- The short leg of an L-shaped vacuum manifold on a gripper. It collects air from one of three hoses.
- Datum: the corner, where the centre lines of both legs cross at a right angle.
- Long leg: round aluminium tube, 60 outside and 52 inside, joined airtight to this piece at the corner. Seen from above, looking from the corner along this piece, it leaves to the right.
- Hose nipple: a tube of 40 outside and 34 inside, standing upright at 170 from the corner. Its lower end is 16 above the centre line.
- Far end: a round plug of 56 diameter sits against it at 220. It carries a relief valve of 0.2 kg.
- Vacuum down to -20 kPa, with dusty air. Nothing may stick out into the bore at the corner.
- 60 a year.

The joint at the corner decides the shape. If both legs are cut at 45 degrees, two equal tubes meet in one flat ellipse, with a smooth bore and a seam that can be welded from outside all the way round. So this piece is the same tube as the long leg, 60 x 4 mm in 6061, sawn with a mitre at one end and square at the other, 220 mm from the corner.

The vacuum would allow a far thinner wall. Four millimetres are there for welding. The bore of 52 mm has more than twice the area of the nipple's 34, so the leg hardly adds resistance.

A single 40.5 mm hole, drilled through the upper wall only, lets the nipple in. It is located by the hole before it is welded. A 40 mm hole would have no play: a 40 mm tube at the top of its tolerance wouldn't go in. The half millimetre leaves a gap of 0.25 mm all round, which the weld closes.

The square end needs no machining: the plug is 2 mm smaller all round, which leaves a ledge for the weld.

The part in build123d (millimetres):

```python
"""Manifold branch."""

from build123d import *

RIGHT = (1, 0, 0)
BACK = (0, 1, 0)
UP = (0, 0, 1)
ON = (Align.CENTER, Align.CENTER, Align.MIN)
HOSE_BORE = 40
NIPPLE_PLAY = 0.5  # lets in a nipple at the top of its tolerance; the weld closes the gap
MANIFOLD_D = 60
MANIFOLD_WALL = 4
MANIFOLD_XS = (-1760, -350)
MANIFOLD_Y = -1170
BRANCH_L = 220
NIPPLES = ((MANIFOLD_XS[0], -1000), (-1000, MANIFOLD_Y), (-395, MANIFOLD_Y))


def place(at=(0, 0, 0), z=UP, x=None):
    """The place whose z and x point the given ways."""
    return Plane(origin=at, z_dir=z, x_dir=x or (BACK if abs(tuple(z)[0]) > 0.9 else RIGHT)).location


def bosses(points, way, d, length, mode=Mode.ADD):
    with Locations(*[place(p, way) for p in points]):
        Cylinder(d / 2, length, align=ON, mode=mode)


def holes(points, way, d, depth):
    bosses(points, way, d, depth, Mode.SUBTRACT)


length = BRANCH_L
mitre = -1
ports = [NIPPLES[0][1] - MANIFOLD_Y]

with BuildPart() as tube:
    bosses([(-MANIFOLD_D, 0, 0)], RIGHT, MANIFOLD_D, length + MANIFOLD_D)
    holes([(-MANIFOLD_D, 0, 0)], RIGHT, MANIFOLD_D - 2 * MANIFOLD_WALL, length + MANIFOLD_D)
    split(bisect_by=Plane(origin=(0, 0, 0), z_dir=(1, -mitre, 0)))
    holes([(x, 0, 0) for x in ports], UP, HOSE_BORE + NIPPLE_PLAY, MANIFOLD_D)

result = tube.part
```
